A cam box needs a cap that holds one end of its camshaft and lets a Ø20 shaft end through, oil-tight. It must also set the shaft's height by at least ±0.1 mm with the box closed, because that takes the play out of the cam's rollers.

Datum is the housing face, counting outwards. The housing bore is Ø85 and 26 deep, with a chamfered mouth. Its centre lies 0.5 mm beside the shaft's axis, square to the setting direction. Four M6 threads stand on a Ø104 circle round the bore, at 45° to the line of this offset. A 1.5 mm shim goes between face and cap. Inside, a 32007 taper bearing's outer ring (Ø62) lies from -28 to -10. A 20 × 35 × 7 lip seal closes the shaft.

The bearing pushes outwards with up to 1.5 kN. Splashed oil inside, 34 rpm, 600 a year.

The bore's 0.5 mm offset invites an eccentric: turn the cap, and the shaft rises or falls. The spigot, Ø84.97, is centred on the housing, while the seats for bearing and seal are bored 0.5 off its centre. Four arc slots let the cap turn 15° each way, which gives 0.5 × sin 15° = ±0.13 mm.

It is turned from C45 bar in two centrings, and then slotted. Steel suits the narrow seats under the screw heads: 3.5 mm remains there, and each screw takes under 400 N of the bearing's thrust.

The bearing seat is 61.975 for a press fit and ends on a shoulder with a Ø54 opening. Outside it, the lip seal sits in a 35 mm counterbore, 7 deep, on the shaft's own centre, so its lip runs true at any setting. An O-ring groove of Ø80 round the spigot seals the housing bore and still lets the cap turn.

CAD program (build123d, mm):

```python
"""Open cap."""

import math
from build123d import *

N7 = 0.025
CAP_D = 85
FIT = 0.03
ECCENTRIC = 0.5
CAP_SPIGOT, CAP_SEAT = 28, 10  # the camshaft's bearing lies between these depths under the housing face
CAP_FLANGE = 120
CAP_SHIM = 1.5


def polar(r, angle, about=(0, 0)):
    return about[0] + r * math.cos(math.radians(angle)), about[1] + r * math.sin(math.radians(angle))


def circle_of(centre, r, count, start=0, z=0):
    return [centre * Pos(*polar(r, start + 360 / count * k), z) for k in range(count)]


CAP_BORE, CAP_SCREW_R = Pos(-ECCENTRIC, 0, 0), 52
CAP_SCREWS = circle_of(Pos(), CAP_SCREW_R, 4, 45, CAP_SHIM + 3.5)
CUT = Mode.SUBTRACT
ON_BASE = (Align.CENTER, Align.CENTER, Align.MIN)
FACING = Plane.XZ  # sketches in x and z, as seen from the front


def boss(d, z0, z1, places=(Pos(),), mode=Mode.ADD):
    """A round boss from z0 to z1 along the axis of each place."""
    with Locations(*[p * Pos(0, 0, z0) for p in places]):
        Cylinder(d / 2, z1 - z0, align=ON_BASE, mode=mode)


def bore(d, z0, z1, places=(Pos(),)):
    boss(d, z0, z1, places, CUT)


def outline(points, radius=0):
    """A sketch through corners (u, v) or (u, v, radius)."""
    with BuildSketch(mode=Mode.PRIVATE) as sketch:
        with BuildLine():
            Polyline(*[p[:2] for p in points], close=True)
        make_face()
        for p in points:
            if r := p[2] if len(p) > 2 else radius:
                fillet(sketch.vertices().sort_by_distance((*p[:2], 0))[0], r)
    return sketch.sketch


def slab(sketch, start, end, plane=Plane.XY, mode=Mode.ADD):
    """Extrudes a sketch between two values of z, or of y on FACING."""
    way = Vector(*[abs(v) for v in plane.z_dir])
    extrude(Pos(way * start) * (plane * sketch), end - start, dir=way, mode=mode)


def turned(points, mode=Mode.ADD, at=Pos()):
    """Revolves an outline of (diameter, z) about z."""
    revolve(at * (FACING * outline([(p[0] / 2, *p[1:]) for p in points])), Axis.Z.located(at), mode=mode)


def stepped(start, steps, lead=0.5):
    """A shaft from z = start through steps of (diameter, z where it ends), both ends chamfered."""
    points, z = [], start
    for d, end in steps:
        points, z = points + [(d, z), (d, end)], end
    first, last = steps[0][0], steps[-1][0]
    turned([(0, start), (first - 2 * lead, start), (first, start + lead), *points[1:-1], (last, z - lead), (last - 2 * lead, z), (0, z)])


def neck(root, z0, z1, radius=0):
    """A groove round a shaft or spigot, here for the O-ring."""
    turned([(root, z0, radius), (root + 6, z0), (root + 6, z1), (root, z1, radius)], CUT)


def arc_slots(r, width, count, start, angle):
    """Slots on a circle, in which a piece is turned to set it."""
    with BuildSketch(mode=Mode.PRIVATE) as slots:
        for k in range(count):
            with BuildLine(mode=Mode.PRIVATE):
                arc = CenterArc((0, 0), r, start + 360 / count * k - angle / 2, angle)
            SlotArc(arc, width)
    return slots.sketch


CAP_O_RING = (80, -10, -5.9)


def cap_slots(width):
    return arc_slots(CAP_SCREW_R, width, 4, 45, 30)


open_end = True

with BuildPart() as cap:
    stepped(-CAP_SPIGOT, [(CAP_D - FIT, CAP_SHIM), (CAP_FLANGE, 10)], 1)
    neck(*CAP_O_RING)
    bore(62 - N7, -CAP_SPIGOT, -CAP_SEAT, [CAP_BORE])  # seat for a 32007
    bore(54, -CAP_SEAT, -6, [CAP_BORE])
    if open_end:
        bore(22, -CAP_SEAT, 10, [CAP_BORE])
        bore(35, 3, 10, [CAP_BORE])
    slab(cap_slots(6.6), 0, 10, mode=CUT)
    slab(cap_slots(11), CAP_SCREWS[0].position.Z, 10, mode=CUT)

result = cap.part
```
